Where a robot's forearm meets its wrist, eight countersunk M3 screws and a pin slot lie in a groove round the joint. The groove is 9 mm wide and 86.4 mm in diameter at its floor; the forearm's sleeve on one side measures 88 mm, and the wrist's housing on the other flares out from 88 mm and stands up to 6 mm higher. Both are painted dark grey. A cover is wanted that hides the screws, keeps dust out of their sockets in a cleanroom, lies flush and does not catch the eye. To change the joint, a fitter must bare the screws by hand before the arm is parted, and later put the same cover back. It carries no load, but must stay put while the wrist swings at 180° a second. One per robot, 100 a year.

A closed ring could not climb out of the groove, so the cover is split. It holds by its own spring and needs no screw or glue.

I cut a strip from 0.8 mm stainless 301 and roll it to 85.9 mm inside, 0.5 mm tighter than the groove. It grips all round, and 0.8 mm brings it flush with the forearm's sleeve; on the other side the housing's flare stands above it. It is 8.6 mm wide, which leaves 0.2 mm on each side.

Rolled free, it covers 359°; on its seat the ends stand about 2 mm apart, where a fingernail or a thin blade gets in. To bare the screws it is sprung open and slid along onto the forearm's 88 mm sleeve; the housing's flare bars the other way. That bends the strip very little: 0.4 × (1/43.35 − 1/44.4) × 190,000 is about 40 MPa on average, so it springs back to size each time. Black paint lets it sink into the grey surfaces beside it.

The part in CadQuery (millimetres):

```python
"""Small dark band."""

import cadquery as cq

BAND_GRIP = 0.25  # a band is drawn as rolled, tighter than its seat, and springs off for the screws under it
BAND_T = 0.8
BAND_ARC = 359

od, branch, face = 90, 88, 55
band = face - od / 2 - 1

result = (
    cq.Workplane("XZ")
    .moveTo(branch / 2 - BAND_T - BAND_GRIP, 0.2 - band)
    .rect(BAND_T, band - 0.4, centered=False)
    .revolve(BAND_ARC, (0, 0, 0), (0, 1, 0))
)
```
